Find a home for the radio receiver in the tail of a small FPV aircraft. Two round posts, 4 mm across, stand 21.4 mm apart between plates 25 mm apart. The lowest 8.5 mm of each post is taken by another holder, and yours rests on top of it.

The receiver is a board 11 mm long, 10 wide and 0.8 thick, under 1 g, with all its parts on one face and standing up to 2.9 mm high. A plug enters at the front and an antenna lead leaves at the rear, so both ends must stay open. It will be held by foam tape 1 mm thick on its bare face. A dealer should be able to lift the whole thing off the posts once the roof is removed, with no tools. Dry use, some knocks. 150 a year.

I hang the receiver upside down from a roof, so its parts face down and both ends stay free. The roof is 1.2 mm thick and 14.4 mm long, which covers the 11 mm board. Below it runs an open-ended channel 11 mm wide, with 0.5 mm to spare on each side, between 3 mm walls that take knocks from the side.

A web links the box to two sleeves, 8 mm high, on the posts. PA12 is too stiff to stretch over them, so each sleeve is slit 0.8 mm and grips by two 3.9 mm rings in a 4.4 mm bore. I estimate 7 N to slide each one, easy by hand and far above the weight of the receiver. That rests on 0.1 mm of squeeze, and a printed bore can come out 0.2 mm too wide and not grip at all. So every ring must be gauged to between 3.75 and 3.96 mm, which gives about 3 to 18 N a sleeve.

It prints on its flat top, with the sleeves upright and therefore round.

CAD program (build123d, mm):

```python
"""Receiver carrier. z = 0 is the top of the holder below, 8.5 mm above the lower plate; x = 0 is 24.5 mm ahead of the posts."""

from build123d import *

ON_FLOOR = (Align.CENTER, Align.CENTER, Align.MIN)
HANGING = (Align.CENTER, Align.CENTER, Align.MAX)
POST_X = 24.5
REAR_POST_Y = 10.7
REAR_POSTS = [(POST_X, -REAR_POST_Y), (POST_X, REAR_POST_Y)]
SLEEVE_D, LEAD_IN = 6.5, 0.3
SLEEVE_BORE, SLEEVE_GRIP, GRIP_LAND, GRIP_INSET = 4.4, 3.9, 1.0, 1.2
SLIT_W = 0.8  # nylon doesn't stretch as polyurethane does, so each sleeve is slit and springs open
CARRIER_H, CARRIER_FRONT, CARRIER_BACK, CARRIER_W, CARRIER_BOX_H, CARRIER_WALL = 8.0, 19.3, 33.7, 17.0, 4.8, 1.2
RX_W = 10.0
RX_PLAY = 0.5


def ringed_bore(d, grip, start, end, rings):
    """A bore that narrows to a gripping ring at each of the heights; the rings' flanks are their lead-ins."""
    land, foot = GRIP_LAND / 2, (GRIP_LAND + d - grip) / 2
    wall = [point for z in rings for point in ((d / 2, z - foot), (grip / 2, z - land), (grip / 2, z + land), (d / 2, z + foot))]
    with BuildPart() as bore:
        with BuildSketch(Plane.XZ):
            Polygon((0, start), (d / 2, start), *wall, (d / 2, end), (0, end), align=None)
        revolve(axis=Axis.Z)
    return bore.part


def sleeve_bore(height):
    """With its slit toward +x."""
    rings = ringed_bore(SLEEVE_BORE, SLEEVE_GRIP, 0, height, (GRIP_INSET, height - GRIP_INSET))
    with BuildPart() as bore:
        add(rings)
        Box(SLEEVE_D / 2 + LEAD_IN, SLIT_W, height, align=(Align.MIN, Align.CENTER, Align.MIN))
    return bore.part


CARRIER_X = (CARRIER_FRONT + CARRIER_BACK) / 2

bore = sleeve_bore(CARRIER_H)
with BuildPart() as carrier:
    with Locations((CARRIER_X, 0, CARRIER_H)):
        Box(CARRIER_BACK - CARRIER_FRONT, CARRIER_W, CARRIER_BOX_H, align=HANGING)
    with Locations((POST_X, 0, CARRIER_H)):  # the web to the sleeves
        Box(SLEEVE_D - 0.6, 2 * REAR_POST_Y, CARRIER_BOX_H, align=HANGING)
    with Locations(*REAR_POSTS):
        Cylinder(SLEEVE_D / 2, CARRIER_H, align=ON_FLOOR)
        add(bore, mode=Mode.SUBTRACT)
    with Locations((CARRIER_X, 0, CARRIER_H - CARRIER_WALL)):  # the channel in which the receiver hangs on foam tape
        Box(CARRIER_BACK - CARRIER_FRONT, RX_W + 2 * RX_PLAY, CARRIER_BOX_H, align=HANGING, mode=Mode.SUBTRACT)

result = carrier.part
```
